Close the side brush's gearbox on a robot vacuum cleaner, and carry the upper end of its output shaft.

Datum: output axis, z from the gearbox floor toward the brush. The case's rim is at z 13.6; inside it, walls run at radius 17.6 about (0, 0), 16.6 about (−9, 19.35), 13.1 about (6.95, 30.5) and 11.4 about (21, 25.4). The two middle axes have 2 mm steel pins ending at z 14, with gears up to 11.8. The chassis deck lies at z 15.3 to 18.3, with a 13 mm hole on the output axis. Three 2.9 mm screws pass from the case into the deck at (−23.5, 4), (−6, 43.5) and (3, −22.3).

The PA6 shaft tapers from 8 mm at z 13.5 to 7.65 at z 29.7, with a 9.4 mm collar below z 13.5. Its foot runs in the case. The brush hub starts at z 30.3 and turns at 150 rpm; a jam pushes 3.5 N sideways at z 38. Yearly need: 100,000.

The lid is also a bearing for a nylon shaft, so I mould it in acetal, which runs dry against PA6.

The plate is 1.7 mm thick and exactly fills the space between case and deck. The three screws clamp case, lid and deck together, so the lid needs none of its own. A lip 1 mm high fits inside the case's walls and centres it.

The load acts far out, at z 38. A bearing in the plate alone would let the shaft lean, so a 12.4 mm neck passes through the deck's hole and supports the shaft up to z 29.7, 0.6 mm short of the hub. Its bore tapers with the shaft and keeps about 0.2 mm of play all along; the same taper releases the core. The plate also sits 0.1 mm above the shaft's collar and keeps the shaft in.

Two small bosses hold the ends of the gear pins, so the gears don't tilt under load.

The model, in CadQuery:

```python
"""Brush case lid. Its z runs from the gearbox floor, but x and y are the robot's: the output axis stands at BRUSH_AT. DECK_Z0, BRUSH_HUB_Z and BRUSH_CASE_Z are heights in the robot; the last is the gearbox floor."""

import math
import cadquery as cq


def polar(r, angle, centre=(0, 0)):
    return (centre[0] + r * math.cos(math.radians(angle)), centre[1] + r * math.sin(math.radians(angle)))


def heading(a, b):
    return math.degrees(math.atan2(b[1] - a[1], b[0] - a[0]))


def centres(module, *teeth):
    return module * sum(teeth) / 2


DRAFT = 1.0
DEEP_DRAFT = 0.6
CLEAR = 3.2
DECK_Z0 = 50
STAGES = [(0.5, 12, 48), (0.6, 13, 52), (0.7, 14, 47)]
GEAR_PIN_D = 2
CASE_WALL = 1.6
LAYER_2 = (7.8, 11.8)
CASE_ROOF = 13.6
CASE_H = 15.3
CASE_RADII = (13, 14.7, 18.2, 19.2)  # round motor, first, second and output gear
BRUSH_AT = (-98, -106.5)
BRUSH_HUB_Z = (65, 76)
BRUSH_SHAFT_D = 8
BRUSH_CASE_Z = DECK_Z0 - CASE_H
BRUSH_SECOND = polar(centres(*STAGES[2]), 115, BRUSH_AT)
BRUSH_FIRST = polar(centres(*STAGES[1]), 35, BRUSH_SECOND)
BRUSH_AXES = [polar(centres(*STAGES[0]), -20, BRUSH_FIRST), BRUSH_FIRST, BRUSH_SECOND, BRUSH_AT]
BRUSH_LUGS = [(-121.5, -102.5), (-104, -63), (-95, -128.8)]


def level(z):
    return cq.Workplane("XY", origin=(0, 0, z))


def lobes(height, less=0):
    """The outline of a gear case, a circle round each axis, extruded from the roof."""
    body = level(CASE_ROOF)
    for p, r in zip(BRUSH_AXES, CASE_RADII):
        body = body.moveTo(*p).circle(r - less).extrude(height)
    return body


top = BRUSH_HUB_Z[0] - 0.6 - BRUSH_CASE_Z
tip = LAYER_2[1] + 0.2
roof = CASE_H - CASE_ROOF

# flange with its screw lugs
lid = lobes(roof)
for lug in BRUSH_LUGS:
    axis = min(BRUSH_AXES, key=lambda a: math.dist(a, lug))
    middle = ((lug[0] + axis[0]) / 2, (lug[1] + axis[1]) / 2)
    lid = lid.moveTo(*lug).circle(8 / 2).extrude(roof)
    lid = lid.moveTo(*middle).slot2D(math.dist(lug, axis) + 7, 7, heading(lug, axis)).extrude(roof)

# locating lip
lip = lobes(-1, CASE_WALL + 0.15).cut(lobes(-1, CASE_WALL + 1.15))
lid = lid.union(lip)

# bosses for the gear pins
bosses = level(CASE_ROOF).pushPoints(BRUSH_AXES[1:3]).circle(5 / 2).extrude(tip - CASE_ROOF, taper=DRAFT)
pilots = level(tip).pushPoints(BRUSH_AXES[1:3]).circle((GEAR_PIN_D + 0.05) / 2).extrude(14.2 - tip)
lid = (
    lid.union(bosses)
    .cut(pilots)
    .faces("<Z")
    .edges(cq.selectors.RadiusNthSelector(0))
    .chamfer(0.3)
)

# hub round the output shaft
hub = level(CASE_H).moveTo(*BRUSH_AT).circle(12.4 / 2).extrude(top - CASE_H, taper=DRAFT)
bore = level(CASE_ROOF).moveTo(*BRUSH_AT).circle((BRUSH_SHAFT_D + 0.2) / 2).extrude(top - CASE_ROOF, taper=DEEP_DRAFT)
lid = lid.union(hub).cut(bore)

# screw holes
screws = level(CASE_ROOF).pushPoints(BRUSH_LUGS).circle(CLEAR / 2).extrude(roof)
result = lid.cut(screws)
```
